Hinge pin for the flap that readers push open to post books into a library robot.

Datum: the flap's middle, along the hinge line. Two fixed cheeks hold the pin; they stand from 117 to 125 mm to each side. The flap turns between them and bears on the pin over its last 9 mm, from 107.5 to 116.5 mm. All bores are 6.4 mm. Beyond the cheeks there is room to 138 mm on each side while the drum's rear door is shut; with the door open, the pin's way out is free on both sides.

The pin goes in from one side after the flap is in place, must not wander out, and must come out again for repair. Allow for a rough 100 N pull on the flap, shared by both ends. The hatch is wiped with wet cleaning cloths. 100 a year.

Wet cleaning and a moving joint call for stainless steel; 303 turns easily. Bright bar of 6 mm already has the right surface for the 6.4 mm bores, so only the ends are machined.

Each end carries 50 N about 9 mm from the middle of its cheek. That is 450 N mm on a section modulus of 21 mm³, or 21 MPa, so 6 mm is ample.

The pin has no head. A groove near each end, 4 mm in diameter and 0.75 mm wide, takes a DIN 6799 clip. Either clip can come off, so the pin leaves to whichever side is free. The grooves start 125.3 mm from the middle, 0.3 mm outside the cheeks, and leave the pin a little end play. It is 256 mm long, with 0.5 mm chamfers to find the bores.

CAD program (build123d, mm):

```python
"""Hatch pin."""

from build123d import *

CHEEK_OUT = 125
HATCH_PIN_D = 6
HATCH_GROOVE = (4, 0.75)
HATCH_GRIP, HATCH_PIN_HALF = CHEEK_OUT + 0.3, CHEEK_OUT + 3
ADD = Mode.ADD
CUT = Mode.SUBTRACT


def discs(d, z0, z1, places=((0, 0),), mode=ADD):
    with Locations(*[(x, y, (z0 + z1) / 2) for x, y in places]):
        Cylinder(d / 2, abs(z1 - z0), mode=mode)


def sector(r0, r1, z0, z1, a0, a1, mode=ADD, corner=0):
    with BuildSketch(Plane.XZ.rotated((0, 0, a0))) as section:
        with Locations((r0, z0)):
            Rectangle(r1 - r0, z1 - z0, align=Align.MIN)
        if corner:
            fillet(section.vertices().group_by(Axis.X)[-1], corner)
    revolve(section.sketch, Axis.Z, a1 - a0, mode=mode)


with BuildPart() as p:
    discs(HATCH_PIN_D, -HATCH_PIN_HALF, HATCH_PIN_HALF)
    chamfer(p.edges().filter_by(GeomType.CIRCLE), 0.5)
    for z in (HATCH_GRIP, -HATCH_GRIP - HATCH_GROOVE[1]):  # for DIN 6799 clips 4
        sector(HATCH_GROOVE[0] / 2, HATCH_PIN_D, z, z + HATCH_GROOVE[1], 0, 360, CUT)

result = p.part
```
